- Plain bearing for the slow shafts of a pool robot's drive and brushes; the same part fits six places.
- Datum: shaft axis and the outer face of the seat.
- Seat: 18.2 mm bore, 7 mm deep, slightly tapered, with a keyway 2.4 mm wide that reaches to a radius of 10 mm.
- Journal: 14 mm across 2.5 mm outside the datum, tapering inward by 0.7° a side; glass-filled plastic.
- A shoulder that turns against the seat stands at least 2.4 mm outside the datum.
- Load: 250 N radial at peak torque, half of that in steady running, at 170 rpm.
- Works in pool water with fine sand, without grease.
- It should wear before its neighbours do, and be changed by hand.
- 180,000 a year.

Without grease, the material has to do the work. Acetal slides well on glass-filled plastic when wet, and as the softer partner it takes the wear.

The bore follows the journal's taper: 14.3 mm at the outer face and about 14.1 at the inner end, so the play is 0.3 mm all along. A straight bore would touch at one end only. The taper is the mould's draft too, so nothing is machined.

A flange, 23 mm across and 2 mm thick, lengthens the bearing to 9 mm and keeps the turning shoulder off the seat. At 250 N the pressure is 250 / (14 x 9) = 2 MPa, and 1 MPa in steady running, at 0.12 m/s.

The body is 18 mm across, 0.2 less than the seat, so it comes out by hand. It would then spin with the shaft and wear the seat instead, so a key, 2.2 mm wide, holds it.

The part in build123d (millimetres):

```python
"""Journal bush."""

from math import radians, tan
from build123d import *

DRAFT = 0.7
LEAD_IN = 0.5
PLAY = 0.3
JOURNAL_D = 14
BUSH_D = 18
BUSH_L = 7
BUSH_FLANGE = 2


class Peg(BasePartObject):
    """A drafted round that is d across at start and narrows toward end, along z."""

    def __init__(self, d, start, end, draft=DRAFT, mode=Mode.ADD):
        height, base = abs(end - start), Plane((0, 0, start), (1, 0, 0), (0, 0, end - start))
        tip = d / 2 - height * tan(radians(draft))
        super().__init__(Solid.make_cone(d / 2, tip, height, base) if draft else Solid.make_cylinder(d / 2, height, base), mode=mode)


class Rib(BasePartObject):
    """A drafted block, length along x and width along y at start, that narrows toward end."""

    def __init__(self, length, width, start, end, draft=DRAFT, mode=Mode.ADD):
        height = abs(end - start)
        less, way = height * tan(radians(draft)), (end - start) / height
        base = Plane((-length / 2, way * width / 2, start), (1, 0, 0), (0, -way, 0))
        super().__init__(Solid.make_wedge(length, height, width, less, less, length - less, width - less, base), mode=mode)


class Bore(BasePartObject):
    """A cored hole that is d across at its mouth, with a lead-in there."""

    def __init__(self, d, mouth, end, draft=0, mode=Mode.SUBTRACT):
        depth, lead = abs(end - mouth), min(LEAD_IN, d / 7)
        with BuildPart() as hole:
            with BuildSketch(Plane.XZ):
                Polygon((0, 0), (d / 2 + lead, 0), (d / 2, lead), (d / 2 - depth * tan(radians(draft)), depth), (0, depth), align=None)
            revolve(axis=Axis.Z)
        super().__init__(hole.part.moved(Plane((0, 0, mouth), (1, 0, 0), (0, 0, end - mouth)).location), mode=mode)


def bush_seat(mouth, end, grow=0.2):
    """A journal bush's body with its key, or its seat."""
    with BuildPart() as seat:
        Peg(BUSH_D + grow, mouth, end)
        with Locations((BUSH_D / 2, 0)):
            Rib(1.8 + grow, 2.2 + grow, mouth, end)
    return seat.part


with BuildPart() as bush:
    add(bush_seat(0, -BUSH_L, 0))
    Peg(BUSH_D + 5, 0, BUSH_FLANGE, draft=2)
    Bore(JOURNAL_D + PLAY, BUSH_FLANGE, -BUSH_L, DRAFT)

result = bush.part
```
